In a dust filter, two rails press the cartridges up against a header plate. The rear end of each rail hangs on a pin, and we need the bracket that carries this pin under the header. With two in a filter, that is 80 a year.

Datum is the point on the header's underside straight above the pin. The pin's axis lies 31 below it, square to the rail's upright outer face. The pin is a shoulder screw that comes through the rail from the other side; its M6 thread is 6 long and starts at that face. The rail slides along the face. From there it is 34 to the filter's side wall, and from the pin's axis 36 to the rear wall.

The pin carries an estimated 600 N downward, mostly from squeezed gaskets. While the rail is pushed home up its ramp, about 400 N act along it too. The header is 316L. Gas at up to 130 °C passes, with dust, NOx and traces of acid.

A flat tab is enough: it hangs from the header beside the rail and takes the pin's thread. It is laser-cut from 6 mm 316L, tapped M6 and welded to the header, which is of the same steel.

**Thickness.** At 6 mm the screw's whole thread is engaged and its end is flush. The rail hangs beside the tab, about 4.6 mm from its mid-plane, so the load also bends it. At the hole 18 mm of width remain: 600 × 4.6 / (18 × 6² / 6) + 600 / (18 × 6) = 31 MPa.

**Width.** The push along the rail bends the tab in its own plane, most at the header: 400 × 31 / (6 × 24² / 6) = 22 MPa with a width of 24. Both figures are far below the yield, about 160 MPa at 130 °C.

**Height.** The tab is 42 high, 31 above the pin's axis and 11 below it. It is symmetrical and tapped right through, so one piece serves the left and the right rail.

CAD program (FreeCAD, mm):

```python
"""Rail lug. The origin lies on the pin's axis, at the rail's outer face, with y up and z toward the side wall; the brief's datum is at y = 31."""

import FreeCAD as App
import Part
from FreeCAD import Vector

HEADER_Z = 1480
CARTRIDGE_SEAL_T = 5
CARTRIDGE_CAP_T = 2
RAIL_PIVOT = (715, 24)
RAIL_Z = HEADER_Z - CARTRIDGE_SEAL_T - CARTRIDGE_CAP_T
RAIL_LUG = (24, 11, 6)

width, below, t = RAIL_LUG
above = HEADER_Z - RAIL_Z + RAIL_PIVOT[1]

blank = Part.makeBox(width, below + above, t, Vector(-width / 2, -below, 0))
hole = Part.makeCylinder(6 / 2, t)

result = blank.cut(hole)
Part.show(result)
```
